This is the left wall of a cleaning robot; it carries tanks, deck and electronics. Millimetres from the floor under the axle: x outward, y forward, z up.

Base plate: top z 151, M5 at x 211, y −68/5/65, 6 mm dowel at y 100. Deck: z 630, M4 at x 208, y 30/120/205. Electronics panel: y 272, M4 at x 183, z 295/410/520. Handle hinge: x 197, M5 at y −50, z 558/600, 34 N m. Motor driver: M4 at z 345, y 132/248. Rear frame: M4 at y −132, z 364. Tanks, 150 N each: x 194.5, M5 at y 45, z 260.5/492, ±3. Brush lift's actuator, inside the wall: pin at y 108, z 252, turned by a key from outside.

Cross sheets to tie in: bulkhead y 86, tank shelf z 373.5, battery shelf z 219 (2.5 thick); beam y 268, z 235.5 (4 thick). Looms pass at y/z 107.5/345 (27 × 98) and 172.5/500 (115 × 120). Damp; 4,000 yearly.

Nearly everything bolts to one upright plane, so the wall is a single 2.5 mm sheet of S235, laser cut, bent and powder coated after welding.

Three flanges meet the neighbours that lie square to it: a foot and a head turned outward for base plate and deck, and a front one turned inward for the electronics panel. The web stays flat between tanks and hinge.

The handle's 34 N m acts in the web's own plane. Over screws 42 mm apart that is 810 N each. The nut's shank reaches only 0.9 mm into its hole, so the sheet there bears 810 / (6.4 · 0.9) = 141 MPa, against a yield of 235 MPa. Holes for self-clinching nuts give full threads in thin sheet.

Bulkhead, tank shelf and beam find their places by tabs in slots with 0.15 mm of play all round, so the frame needs little jigging. The tank screws get upright slots, 3 mm each way, for the tanks' scatter. Both loom openings are cut 1.5 mm larger all round, for an edge strip.

CAD program (build123d, mm):

```python
"""Left frame. Here x runs to the robot's right, not outward: the wall is drawn at positive x, then mirrored to negative x."""

import math
from build123d import *

DECK_Z = 630
HANDLE_AXIS = (-50, 650)
PIVOT_SCREWS = [(HANDLE_AXIS[0], z) for z in (600, 558)]
DECK_SCREWS = [(s * 208, y) for s in (-1, 1) for y in (30, 120, 205)]
PLATE_Z, PLATE_T, SHEET, HEAVY = 146, 5, 2.5, 4
PLATE_TOP = PLATE_Z + PLATE_T
FRAME_X = 197
BULKHEAD_Y = 86
PANEL_Y = 272
TANK_SHELF_Z, BATTERY_SHELF_Z = 373.5, 219
FOOT_SCREWS = [(s * 211, y) for s in (-1, 1) for y in (-68, 5, 65)]
DOWEL_D = 6
FOOT_DOWELS = [(s * 211, 100) for s in (-1, 1)]
TAB_L, TAB_PLAY, BULKHEAD_TABS, SHELF_TABS = 20, 0.15, (200, 560), (-90, 50)  # welded plates find their places by tabs and slots
LINED = {"panel": ((126, 20), 7), "way": ((27, 98), 8), "window": ((115, 120), 15)}  # openings with an edge strip: clear size and corner radius
LINING, FRAME_WAY, FRAME_WINDOW = 1.5, (107.5, 345), (172.5, 500)
CLINCH = {3: (4.2, 6.3, 1.5), 4: (5.4, 7.9, 2), 5: (6.4, 8.7, 2)}  # self-clinching nuts: hole, body, height
PANEL_SCREWS = [(s * 183, z) for s in (-1, 1) for z in (295, 410, 520)]
BACK_EAR_SCREW = (-132, 364)
DRIVER_AT, DRIVER_HOLES = (190, 345), [(-58, 0), (58, 0)]
CLEAN_Z = (PLATE_TOP, 370)
WASTE_Z = (TANK_SHELF_Z + SHEET, 608)
TANK_BOSSES = [(45, sum(z) / 2) for z in (CLEAN_Z, WASTE_Z)]
TANK_SLOT = 3
BEAM_Y, BEAM_TOP, BEAM_TAB = PANEL_Y - HEAVY, BATTERY_SHELF_Z + SHEET + 28, 12  # the battery is lifted over it
PIVOT_D = 6
BRUSH_RAM = [(108, 252), (108, 92)]
PLANES = {"x": Plane.YZ, "y": Plane.XZ, "z": Plane.XY}
UP = (0, 0, 1)


def polyline(points, closed=True):
    """Lines through (u, v) points; a third number rounds that corner."""
    at, corners = [Vector(p[0], p[1]) for p in points], []
    for k, p in enumerate(points):
        if len(p) < 3 or not p[2]:
            corners.append([at[k]])
            continue
        a, b = (at[k - 1] - at[k]).normalized(), (at[(k + 1) % len(at)] - at[k]).normalized()
        half = math.radians(a.get_angle(b)) / 2
        reach = p[2] / math.tan(half)
        corners.append([at[k] + a * reach, at[k] + (a + b).normalized() * (p[2] / math.sin(half) - p[2]), at[k] + b * reach])
    edges = []
    for k, corner in enumerate(corners):
        if len(corner) == 3:
            edges.append(Edge.make_three_point_arc(*corner))
        if (closed or k < len(at) - 1) and (corners[(k + 1) % len(at)][0] - corner[-1]).length > 1e-6:
            edges.append(Edge.make_line(corner[-1], corners[(k + 1) % len(at)][0]))
    return edges


def outline(points):
    return Face(Wire(polyline(points)))


def span(u0, u1, v0, v1, r=0):
    return outline([(u0, v0, r), (u1, v0, r), (u1, v1, r), (u0, v1, r)])


def oblong(size, r=0, at=(0, 0), grow=0):
    w, h = size[0] / 2 + grow, size[1] / 2 + grow
    return span(at[0] - w, at[0] + w, at[1] - h, at[1] + h, min(r + grow, w, h) if r else 0)


def disc(d, at=(0, 0)):
    return Face(Wire(Edge.make_circle(d / 2, Plane((*at, 0)))))


def slot(a, b, w):
    a, b = Vector(*a), Vector(*b)
    return oblong(((b - a).length + w, w), w).moved(Location((a + b) / 2, (0, 0, math.degrees(math.atan2((b - a).Y, (b - a).X)))))


def around(centre, spots):
    return [(centre[0] + u, centre[1] + v) for u, v in spots]


def inward(face, edge, t):
    middle = Vector(UP).cross(edge % 0.5)
    return Vector(UP).cross(edge % t) * (1 if face.is_inside(edge @ 0.5 + middle * 0.02) else -1)


def rim(face, inset, z):
    """A smooth outline, moved in by inset and lifted to z."""
    spots = [(e, [e @ t + inward(face, e, t) * inset + Vector(0, 0, z) for t in (0, 0.5, 1)]) for e in face.edges()]
    return Wire([Edge.make_line(p[0], p[2]) if e.geom_type == GeomType.LINE else Edge.make_three_point_arc(*p) for e, p in spots])


def wrapped(face, profile):
    """The solid whose side is a profile of (inset, z) led round a smooth outline of lines and arcs."""
    faces = [Face(rim(face, *profile[k][:2])) for k in (0, -1)]
    for edge in face.edges():
        way = inward(face, edge, 0)
        for part in (Plane(edge @ 0, x_dir=way, z_dir=way.cross(Vector(UP))) * e for e in polyline(profile, closed=False)):
            if edge.geom_type == GeomType.LINE:
                faces.append(Face.extrude(part, edge @ 1 - edge @ 0))
            else:
                faces.append(Face.revolve(part, math.degrees(edge.length / edge.radius), Axis(edge.arc_center, (edge @ 0 - edge.arc_center).cross(edge % 0))))
    return Solid(Shell(faces)).fix()


def prism(on, face, a, b, draft=0):
    """A sketch extruded from a to b along an axis or a plane's normal; it narrows toward b by draft."""
    plane, (a, b) = PLANES.get(on) if isinstance(on, str) else on, (-a, -b) if on == "y" else (a, b)
    inset = abs(b - a) * math.tan(math.radians(draft))
    if not draft:
        return plane * Solid.extrude(face.moved(Pos(0, 0, a)), (0, 0, b - a))
    if len(face.edges()) == 1:
        circle = face.edge()
        return plane * Solid.make_cone(circle.radius, circle.radius - inset, abs(b - a), Plane(circle.arc_center + Vector(0, 0, a), z_dir=(0, 0, b - a)))
    return plane * wrapped(face, [(0, a), (inset, b)])


def pad(on, face, a, b, draft=0):
    add(prism(on, face, a, b, draft))


def pocket(on, face, a, b, draft=0):
    add(prism(on, face, a, b, draft), mode=Mode.SUBTRACT)


def holes(on, spots, d, a, b, draft=0):
    add([prism(on, disc(d, at), a, b, draft) for at in spots], mode=Mode.SUBTRACT)


def folded(on, path, t, a, b):
    """Sheet of thickness t along a path (its left face), from a to b; the inner radius is t."""
    at = [Vector(*p) for p in path]
    right = [(q - p).normalized().cross(Vector(UP)) * t for p, q in zip(at, at[1:])]
    one, other = [path[0]], [tuple(at[0] + right[0])[:2]]
    for p, before, after in zip(at[1:], right, right[1:]):
        outer = before.cross(after).Z < 0
        one.append((p.X, p.Y, 2 * t if outer else t))
        other.append((*tuple(p + (before + after) / (1 + before.dot(after) / t**2))[:2], t if outer else 2 * t))
    pad(on, outline([*one, path[-1], tuple(at[-1] + right[-1])[:2], *other[::-1]]), a, b)


def make_right_frame():
    x, foot, head = FRAME_X - SHEET, PLATE_TOP + 2 * SHEET, DECK_Z - 2 * SHEET
    floor, front = BATTERY_SHELF_Z + SHEET, PANEL_Y - 2 * SHEET
    web = [(-85, foot), (135, foot), (135, floor), (PANEL_Y + 5, floor), (PANEL_Y + 5, BEAM_TOP, 3), (front, BEAM_TOP + 10), (front, 545), (222, 580, 30), (222, head), (12, head), (-25, 611, 10), (-72, 611, 2), (-72, DECK_Z - 0.2, 2),
           (-100, DECK_Z - 0.2, 2), (-100, 600, 10), (-68, 544, 8), (15, 530, 20), (15, 392, 20), (-142, 392, 6), (-142, 350, 6), (-85, 340, 10)]
    with BuildPart() as frame:
        pad("x", outline(web), x, FRAME_X)
        folded("y", [(FRAME_X, foot + 1), (FRAME_X, PLATE_TOP + SHEET), (FRAME_X + 23, PLATE_TOP + SHEET)], SHEET, -85, 135)
        folded("y", [(x, head - 1), (x, DECK_Z), (FRAME_X + 18, DECK_Z)], SHEET, 12, 222)
        folded("z", [(x - 20, PANEL_Y), (FRAME_X, PANEL_Y), (FRAME_X, front - 1)], SHEET, 275, 540)
        pocket("x", span(-55, 20, 185, 345, 15), 190, 200)
        pocket("x", oblong(*LINED["window"], FRAME_WINDOW, LINING), 190, 200)
        pocket("x", oblong(*LINED["way"], FRAME_WAY, LINING), 190, 200)
        holes("x", PIVOT_SCREWS, CLINCH[5][0], 190, 200)
        for y, z in TANK_BOSSES:
            pocket("x", slot((y, z - TANK_SLOT), (y, z + TANK_SLOT), PIVOT_D + 0.3), 190, 200)
        holes("x", [BACK_EAR_SCREW, *around(DRIVER_AT, DRIVER_HOLES)], CLINCH[4][0], 190, 200)
        for z in BULKHEAD_TABS:
            pocket("x", oblong((SHEET, TAB_L), at=(BULKHEAD_Y + SHEET / 2, z), grow=TAB_PLAY), 190, 200)
        pocket("x", oblong((HEAVY, BEAM_TAB), at=(BEAM_Y + HEAVY / 2, (floor + BEAM_TOP) / 2), grow=TAB_PLAY), 190, 200)
        for y in SHELF_TABS:
            pocket("x", oblong((TAB_L, SHEET), at=(y, TANK_SHELF_Z + SHEET / 2), grow=TAB_PLAY), 190, 200)
        holes("x", BRUSH_RAM[:1], 12, 190, 200)  # a key reaches the actuator's pin
        holes("z", FOOT_SCREWS[3:], 5.5, 145, 160)
        holes("z", FOOT_DOWELS[1:], DOWEL_D + 0.3, 145, 160)
        holes("z", DECK_SCREWS[3:], CLINCH[4][0], 620, 635)
        holes("y", PANEL_SCREWS[3:], CLINCH[4][0], 265, 275)
    return frame.part


with BuildPart() as frame:
    add(make_right_frame().mirror(Plane.YZ))

result = frame.part
```
